Your part joins a servo motor to the shoulder of a robot arm and keeps the motor's gear true to the reducer behind it. 200 a year.

Datum is the shoulder's machined face, about 250 mm across. It has a 90 mm pilot bore in line with the reducer and six M8 threads on a 146 mm circle. The motor's face must stand 36 mm above it. The motor has a 176 mm square flange, a 114.3 mm spigot 3 mm high, and four screws M12 on a 200 mm circle at the corners, which reach 22 mm past its face. A gear hub of 55 mm runs through the middle. A lip seal 55 × 72 × 8 round it must keep the reducer's grease out of the motor.

The motor weighs 22 kg, lies horizontally and reacts 60 N m at peak. Indoors, with splashes.

Both centrings must share one axis, but they lie on opposite sides, so I mill the part from 6061 plate in two set-ups. The first cuts the motor's side and the 61 mm bore right through. The second is dialled in on that bore, to 0.01 mm, before it cuts the spigot.

On the motor's side is a 180 mm square plate, 20 mm thick, tapped through for the four M12. Below it a round neck of 172 mm fills the remaining 16 mm. The neck stays inside the screw circle, so the screws can stand 2 mm out of the plate without touching anything.

A spigot 4 mm long enters the shoulder's 90 mm bore with only 0.02 mm of play, because any offset goes straight into the gear mesh. Opposite are the motor's 114.3 mm recess and, beneath it, the 72 mm seat for the seal.

Six M8 screws hold the adapter down. Their heads sit in counterbores 10 mm deep, under the motor's flange. At 60 N m they share only 60 / 0.073 = 820 N.

The part in CadQuery (millimetres):

```python
"""Motor adapter."""

import cadquery as cq

CLEAR = {8: 9}
SINK = {8: 15}
CENTRE_PLAY = 0.02
MOTOR_FLANGE, MOTOR_SPIGOT, MOTOR_BOLT, MOTOR_CIRCLE = 176, 114.3, 12, 200
REDUCER_HUB = 55
LEAD_IN = 1
ADAPTER_T, ADAPTER_PLATE, ADAPTER_PILOT, ADAPTER_SPIGOT = 36, 20, 90, 4
ADAPTER_SCREW_CIRCLE = 146
SEAL_OUTER, SEAL_WIDTH = 72, 8
ADAPTER_NECK = MOTOR_FLANGE - 4


def motor_seat():
    """Spigot recess, seal seat, and the way for the input gear."""
    spigot, seal, way = MOTOR_SPIGOT / 2, SEAL_OUTER / 2, (REDUCER_HUB + 6) / 2
    seal_top = ADAPTER_T - 6
    seal_floor = seal_top - SEAL_WIDTH - 3
    return (
        cq.Workplane("XZ")
        .polyline([
            (0, ADAPTER_T),
            (spigot + LEAD_IN, ADAPTER_T),
            (spigot, ADAPTER_T - LEAD_IN),
            (spigot, seal_top),
            (seal + LEAD_IN, seal_top),
            (seal, seal_top - LEAD_IN),
            (seal, seal_floor),
            (way, seal_floor),
            (way, -ADAPTER_SPIGOT - 1),
            (0, -ADAPTER_SPIGOT - 1),
        ])
        .close()
        .revolve(360, (0, 0, 0), (0, 1, 0))
    )


plate = (
    cq.Workplane("XY", origin=(0, 0, ADAPTER_T - ADAPTER_PLATE))
    .rect(MOTOR_FLANGE + 4, MOTOR_FLANGE + 4)
    .extrude(ADAPTER_PLATE)
    .edges("|Z")
    .fillet(12)
)
neck = cq.Workplane("XY").circle(ADAPTER_NECK / 2).extrude(ADAPTER_T)
pilot = cq.Workplane("XY").circle((ADAPTER_PILOT - CENTRE_PLAY) / 2).extrude(-ADAPTER_SPIGOT)

result = (
    plate.union(neck)
    .union(pilot)
    .cut(motor_seat())
    .faces(">Z")
    .workplane(origin=(0, 0, ADAPTER_T))
    .polarArray(MOTOR_CIRCLE / 2, 45, 360, 4)
    .hole(MOTOR_BOLT)
    .faces(">Z")
    .workplane(origin=(0, 0, ADAPTER_T))
    .polarArray(ADAPTER_SCREW_CIRCLE / 2, 0, 360, 6)
    .cboreHole(CLEAR[8], SINK[8], 10)
)
```
